An exhaust elbow hangs on the turbocharger's outlet by a clamp alone. To relieve that clamp, we want a link from the elbow to the exhaust manifold below.

Take the M10 thread in the manifold's boss as datum. The elbow's M10 thread lies 90 mm further along the engine and 110 mm higher. The bosses are 30 and 26 mm across. Their faces are parallel and look toward each other's plane, 6 mm apart, and the link goes between these planes.

The exhaust pipe presses down on the elbow with 300 N; assume that the link may have to carry all of it, while the clamp keeps the elbow from tilting. Both castings hold gas at about 520 °C, and the engine vibrates. Annual quantity is 300.

The two boss faces lie 6 mm apart, so a flat 6 mm plate meets both without a joggle. It is laser-cut from S235 and painted with a heat-resistant paint.

The holes are 142 mm apart, from 90 and 110 mm. They are 11 mm wide, which gives the M10 bolts 1 mm of play for the scatter of two castings.

The plate is 36 mm wide with round ends. It covers both bosses and leaves 12.5 mm of steel on each side of a hole. If the link carried the whole 300 N as a bracket, the lower hole would see 300 x 90 = 27 N m. The section there, 36 x 6 mm less the hole, has a modulus of 1,259 mm3, so the stress is 21 MPa. At the gas's own 520 °C mild steel would creep under that, as it bears only about 20 MPa for long. But the plate touches only the bosses, in open air. The gas gives the castings' walls about 140 W/m2K and their outside sheds about 45 to air at 50 °C, so the walls settle near 520 - 470 x 45 / 185 = 406 °C, and the plate stays below that. Even at 450 °C mild steel bears about 70 MPa for 100,000 hours, three times the stress here, so a dearer heat-resistant grade is not needed.

The model, in CadQuery:

```python
"""Exhaust stay."""

import math
import cadquery as cq

CLEAR = {3: 3.4, 4: 4.5, 5: 5.5, 6: 6.6, 8: 9, 10: 11, 12: 13.5, 16: 17.5}
STAY_T = 6
STAY_FOOT = (580, 512)
STAY_HEAD = (670, 622)


def make_exhaust_stay():
    """From its lower bolt."""
    head = (STAY_HEAD[0] - STAY_FOOT[0], STAY_HEAD[1] - STAY_FOOT[1])
    return (
        cq.Workplane("XZ")
        .pushPoints([(head[0] / 2, head[1] / 2)])
        .slot2D(math.hypot(*head) + 2 * 18, 2 * 18, math.degrees(math.atan2(head[1], head[0])))
        .pushPoints([(0, 0), head])
        .circle(CLEAR[10] / 2)
        .extrude(STAY_T)
    )


result = make_exhaust_stay()
```
